An open toothed belt has to become a loop: its two ends meet on the part it moves, and your piece holds them there. The same piece serves three axes.

Datum: the seat face, at the middle of the belt and of the joint.
- Belts: 12, 9 and 6 mm wide, round teeth at 3 mm pitch, 1.1 mm high, pointing towards your piece.
- Behind the belt is a block 24 mm long. Its bed is 0.08 mm shallower than the belt's back is thick. It has two M3 threads, 7 mm either side of the joint and 9.5 mm from the belt's middle.
- A wall runs 10 mm from the belt's middle on the other side.
- On one axis a cable duct passes 7.7 mm in front of the seat face.
- At both ends of every axis your piece runs past the standoffs of the pulley housings, 6.0 mm in front of the seat face. The housings lie 15 mm from the belt's middle, on the side of the threads.
- At one end of every axis it also runs past a home sensor, which stands 7.4 mm high on the wall, 5.7 mm in front of the seat face.

Each end pulls with at most 108 N. It must open with a key for a new belt. 450 a year.

Squeezing a smooth belt would rely on friction, so the teeth carry the load. Eight grooves at 3 mm pitch take four teeth of each end, 27 N a tooth at 108 N. They are 2.1 mm wide and 1.2 mm deep, a little more than the tooth, so the clamp closes on the belt's back and squeezes it by 0.08 mm.

The grooves are long enough for the 12 mm belt, so narrower ones fit too.

The plate is 25 by 20 mm, milled from 6061 flat bar. It stops 3.5 mm short of the wall. There is no room for screws there, so both stand on the open side, where a key reaches them.

On the open side it stops 1.5 mm short of the housings.

At 5 mm thick it passes the home sensor by 0.7 mm, the standoffs by 1.0 mm and the duct by 2.7 mm, provided nothing stands proud. The M3 screws are therefore countersunk.

The part in build123d (millimetres):

```python
"""Belt clamp. Its grooves take four teeth of each end of the belt."""

import math
from build123d import *

X, Y, Z = Vector(1, 0, 0), Vector(0, 1, 0), Vector(0, 0, 1)
CLEARANCE = {2.5: 2.9, 3: 3.4, 4: 4.5, 5: 5.5, 6: 6.6, 8: 9}
DRILL_POINT = 118
LONG_BELT = dict(pitch=3, back=0.8, land=0.38, tooth=(0.9, 0.45, 1.1), groove=(1.05, 0.25))  # HTD 3M
BELT_CLAMP_L, BELT_CLAMP_Y, BELT_CLAMP_T, BELT_CLAMP_SCREW = 24, (-6.5, 13.5), 5, (7, 9.5)
BELT_GROOVE = (2.1, 1.2)


def facing(point, way):
    return Location(Plane(point, z_dir=way))


BELT_CLAMP_HOLES = [(side * BELT_CLAMP_SCREW[0], BELT_CLAMP_SCREW[1]) for side in (-1, 1)]


def into(way, spots):
    return [(Vector(spot), way) for spot in spots]


HOLES = []  # the holes of the pieces built so far, as the hole table of a drawing


def outline(corners):
    """A face from corners (u, v) or (u, v, radius)."""
    spots, arcs = [Vector(*corner[:2]) for corner in corners], []
    for k, corner in enumerate(corners):
        here = spots[k]
        back, on = (spots[k - 1] - here).normalized(), (spots[(k + 1) % len(spots)] - here).normalized()
        radius, half = corner[2] if len(corner) > 2 else 0, math.radians(back.get_angle(on)) / 2
        cut = radius / math.tan(half)
        arcs.append((here + back * cut, here + (back + on).normalized() * (radius / math.sin(half) - radius) if radius else None, here + on * cut))
    edges = []
    for k, (start, middle, end) in enumerate(arcs):
        if (start - arcs[k - 1][2]).length > 1e-6:
            edges.append(Edge.make_line(arcs[k - 1][2], start))
        if middle is not None:
            edges.append(Edge.make_three_point_arc(start, middle, end))
    face = Face(Wire(edges))
    return face if face.normal_at().Z > 0 else -face


def oblong(us, vs, radius=0):
    return outline([(us[0], vs[0], radius), (us[1], vs[0], radius), (us[1], vs[1], radius), (us[0], vs[1], radius)])


SECTION = {"X": Plane.YZ, "Y": Plane((0, 0, 0), x_dir=(1, 0, 0), z_dir=(0, -1, 0)), "Z": Plane.XY}


def prism(sketch, start, end, along="Z", mode=Mode.ADD):
    """Extrudes a sketch from start to end. Along X it is drawn in y and z, along Y in x and z."""
    way = {"X": X, "Y": Y, "Z": Z}[along]
    for face in sketch.faces():
        extrude(Pos(way * start) * (SECTION[along] * face), amount=end - start, dir=way, mode=mode)


def drill(mouths, d, depth, through=True, **more):
    """Holes of depth at full diameter. more: tap, tap_depth, pitch (if fine), sink (countersink), bore and bore_depth (counterbore), ream."""
    wall = [(d / 2, 0), (d / 2, depth)]
    if "tap" in more:
        r, deep = more["tap"] / 2, more["tap_depth"]
        wall = [(r, 0), (r, deep)] + [(d / 2, deep), (d / 2, depth)] * (deep < depth)
    if "sink" in more:
        wall = [(more["sink"] / 2, 0), (wall[0][0], more["sink"] / 2 - wall[0][0])] + wall[1:]
    if "bore" in more:
        wall = [(more["bore"] / 2, 0), (more["bore"] / 2, more["bore_depth"]), (wall[0][0], more["bore_depth"])] + wall[1:]
    tip = depth + (0 if through else d / 2 / math.tan(math.radians(DRILL_POINT / 2)))
    cutter = Solid.revolve(Plane.XZ * outline([(0, 0), *wall, (0, tip)]), 360, Axis.Z)
    add([facing(at, way) * cutter for at, way in mouths], mode=Mode.SUBTRACT)
    HOLES.extend(dict(at=at, way=way, d=d, depth=depth, through=through, **more) for at, way in mouths)


def countersink(mouths, size, wall):
    drill(mouths, CLEARANCE[size], wall, sink=round(2.24 * size + 0.05, 1))


with BuildPart() as clamp:
    prism(oblong((-BELT_CLAMP_L / 2 - 0.5, BELT_CLAMP_L / 2 + 0.5), BELT_CLAMP_Y, 0.5), -BELT_CLAMP_T, 0)
    with BuildSketch():
        with Locations((0, -1)), GridLocations(LONG_BELT["pitch"], 1, BELT_CLAMP_L // LONG_BELT["pitch"], 1):
            SlotOverall(16, BELT_GROOVE[0], rotation=90)
    extrude(amount=-BELT_GROOVE[1], mode=Mode.SUBTRACT)
    countersink(into(Z, [(x, y, -BELT_CLAMP_T) for x, y in BELT_CLAMP_HOLES]), 3, BELT_CLAMP_T)

result = clamp.part
```
